To balance its load, a stacker truck carries ballast in its nose, in a stack 450 mm high on each side of the steered wheel, and the two stacks together must weigh at least 470 kg. Seen from above, with the centre of the nose's curve on the truck's centreline as zero, the room on each side runs from 221 to 465 mm sideways, forward to an inner radius of 1,145 mm and back to 758 mm ahead of zero; two upright M16 rods pass through each stack 340 mm from the centreline, at 808 and 953 mm ahead. Fitters put the ballast in from above with a light hoist, and 40 trucks are built a year.

The job is to fill an odd-shaped space with the most steel in pieces that can be handled. I split each stack into five plates of 90 mm. One plate has about 68,200 mm² and weighs 48 kg, so ten give 482 kg.

The outline follows the room: 230 mm wide, with a straight back and a front curved to 1,132 mm. That leaves 13 mm to the nose's skin, and 4 and 10 mm at the sides. The corners are rounded to 15 mm.

Two 17.5 mm holes drop over the M16 rods and locate the plate. The plate is the same through its whole thickness, so turned over it fits the other stack.

Flame cutting from heavy S235 suits a plain outline with loose tolerances at 400 a year. A casting would need a pattern, and iron is lighter for the same room. Only the holes are drilled.

The model, in CadQuery:

```python
"""Upper weight.

x = 0 is the truck's centreline. y runs backward from a point 938 mm ahead of the centre of the nose's curve,
so a place that lies d ahead of that centre has y = 938 - d. z = 0 is the plate's underside.
"""

import cadquery as cq

NOSE_Y = -212
NOSE_R = 1150
NOSE_CENTRE = NOSE_Y + NOSE_R
WEIGHT_X = (225, 455)
WEIGHT_REAR = 160
WEIGHT_T = 90
WEIGHT_RODS = [(340, -15), (340, 130)]
UPPER_WEIGHT_R = NOSE_R - 18
CLEAR = {3: 3.4, 4: 4.5, 5: 5.5, 6: 6.6, 8: 9, 10: 11, 12: 13.5, 16: 17.5}


def rect(x0, x1, y0, y1):
    return cq.Workplane("XY").moveTo((x0 + x1) / 2, (y0 + y1) / 2).rect(x1 - x0, y1 - y0)


def holes(diameter, spots):
    return cq.Workplane("XY").pushPoints(spots).circle(diameter / 2)


radius = UPPER_WEIGHT_R

nose = cq.Workplane("XY").moveTo(0, NOSE_CENTRE).circle(radius).extrude(WEIGHT_T)

plate = (
    rect(*WEIGHT_X, NOSE_Y, WEIGHT_REAR)
    .extrude(WEIGHT_T)
    .intersect(nose)
    .edges("|Z")
    .fillet(15)
    .cut(holes(CLEAR[16], WEIGHT_RODS).extrude(WEIGHT_T))
)

result = plate
```
